Fixed half of a pressure door's hinge. Two per autoclave, 252 mm apart on one vertical axis; 1,200 a year.

- Datum: the hinge axis.
- Front plate: 304, 15 mm thick. Its front face is 72 mm behind the axis and its left edge 17 mm to the left.
- Bush: bronze, 20 mm outside, 19.5 mm long, for a 16 mm pin. Its 1 mm flange lies on top.
- Door: two beams, 22 mm apart, embrace each lug and turn about the pin.
- End stop: a buffer 12 mm across sits between the beams, 23 mm from the axis. With the door shut it is to the right of the pin. The lug must stop it when the door has opened 100°.
- Load: steam pulls each pin forwards, away from the plate, with 7.9 kN; 11.9 kN in the pressure test.
- Warm and damp; the front plate reaches about 105 °C.

Steam tries to pull this lug off the front of its plate. A tenon of 40 x 20 mm goes right through the plate, so that the lug can be welded on both faces. It slides in from the front and does not lock, so the welds carry the whole pull. In front, the lug's foot is 60 mm long and needs a fillet with a 3 mm throat along both sides. These two bear the pull even alone: 7,900 / 360 + 7,900 x 20 / 3,600 = 66 MPa, or 99 MPa in the test; 304 yields at about 210 MPa cold and 155 MPa at 105 °C. The weld behind is a second hold.

- **Offset:** the plate ends 17 mm left of the axis, so a 40 mm tenon centred on the pin would run off it. It runs to the right from the axis. The 20 mm offset bends it: 7,900 x 20 / 5,333 + 7,900 / 800 = 40 MPa, or 59 MPa in the test.
- **Thickness:** 20 mm supports the whole bush. With the 1 mm flange it leaves 1 mm of play between the beams.
- **Eye:** its radius is 16 mm, because the buffer passes at 17 mm.
- **Stop:** a nose on the eye meets the buffer squarely at 100°.

The lug is laser-cut from 304 plate. A cut hole is no press fit, so both seats are reamed in line after welding.

The part in build123d (millimetres):

```python
"""Hinge lug."""

from build123d import *

PLATE_T = 15
LUG_T = 20
HINGE = (-340, -72)
SWING = 100
STOP_R = 23
BUFFER_D = 12
BUSH_D = 20
TENON = (0, 40)
X, Y, Z = Vector(1, 0, 0), Vector(0, 1, 0), Vector(0, 0, 1)


def across(axis, at):
    return Plane.YZ.offset(at) if axis == X else Plane.XZ.offset(-at) if axis == Y else Plane.XY.offset(at)


def outline(points, plane=Plane.XY):
    """A polygon; a third number rounds that corner."""
    with BuildSketch(plane) as s:
        Polygon(*[p[:2] for p in points], align=None)
        for u, v, r in (p for p in points if len(p) > 2 and p[2]):
            fillet(s.vertices().sort_by_distance((u, v, 0))[0], r)
    return s.sketch


def plate(axis, points, span, mode=Mode.ADD):
    extrude(outline(points, across(axis, span[0])), span[1] - span[0], dir=axis, mode=mode)


y, eye = -HINGE[1], 16
with BuildPart() as p:
    Cylinder(eye, LUG_T)
    neck = [(-eye, 0), (eye, 0), (eye, 24), (50, y), (TENON[1], y), (TENON[1], y + PLATE_T), (TENON[0], y + PLATE_T), (TENON[0], y), (-10, y)]
    plate(Z, neck, (-LUG_T / 2, LUG_T / 2))
    nose = [Vector(u, v).rotate(Axis.Z, -SWING) for u, v in ((0, -BUFFER_D / 2), (STOP_R + 1.5, -BUFFER_D / 2), (STOP_R - 1, -13), (2, -15.5))]
    plate(Z, [(n.X, n.Y) for n in nose], (-LUG_T / 2, LUG_T / 2))
    Hole(BUSH_D / 2)

result = p.part
```
